The supply enters a pedal's right wall here. The wall is earthed metal, 2 mm thick, with an 8.2 mm hole; its inside face on the hole's axis is the datum.

The adapter gives 9 V DC on a 5.5 x 2.1 mm plug with the centre negative, so the outer barrel is positive and must never touch the wall. The barrel enters a metal sleeve contact 6.1 mm across and 10.5 mm long, with a 6.8 mm rim 0.3 mm thick at its outer end. This part has to carry that sleeve.

A nut 1.8 mm thick goes on outside. Inside, an audio socket comes within 8 mm of the axis, and the footswitch starts 18.5 mm behind the wall. Two wires are soldered on by hand. Dry indoor use; 3,000 a year.

With the positive side on the outer barrel, a metal-bodied socket would short the supply to the wall. I buy one with a plastic body, where the thread itself is the insulator.

The bushing is M8 x 0.75 and 6.2 mm long. Wall and nut take 3.8 mm, which leaves 2.4 mm of thread. Its 6.1 mm bore is 10.5 mm deep to hold the whole sleeve, and a shallow counterbore lets the rim sit flush. That leaves just under 1 mm of plastic round the sleeve, less the thread's depth, so the nut should only be snugged up.

Behind the wall the case is 12 mm across and 9 mm deep, 2 mm clear of the audio socket. Its two lugs are 7 mm apart and 4 mm long. They end 13 mm behind the wall, so the wires have 5.5 mm before the footswitch.

The part in FreeCAD (millimetres):

```python
"""Power socket."""

import FreeCAD as App
import Part
from FreeCAD import Vector

POWER_THREAD = (8, 0.75, 6.2)
LUG_L = 4
POWER_BACK, POWER_LUG, SLEEVE_D, SLEEVE_L = 9, 3.5, 6.1, 9.5
SLEEVE_RIM = (6.8, 0.3)

socket = Part.makeCylinder(POWER_THREAD[0] / 2, POWER_THREAD[2])
top_edges = [e for e in socket.Edges if e.BoundBox.ZMin > POWER_THREAD[2] / 2]
socket = socket.makeChamfer(0.4, top_edges)

# case with two lugs
case = Part.makeCylinder(6, POWER_BACK, Vector(0, 0, -POWER_BACK))
lugs = [
    Part.makeBox(2.2, 0.5, LUG_L, Vector(-1.1, y - 0.25, -POWER_BACK - LUG_L))
    for y in (-POWER_LUG, POWER_LUG)
]

down = Vector(0, 0, -1)
top = Vector(0, 0, POWER_THREAD[2])
sleeve = Part.makeCylinder(SLEEVE_D / 2, SLEEVE_L + 1, top, down)
rim = Part.makeCylinder(SLEEVE_RIM[0] / 2, SLEEVE_RIM[1], top, down)

result = socket.fuse(case).cut(sleeve.fuse(rim)).multiFuse(lugs).removeSplitter()
Part.show(result)
```
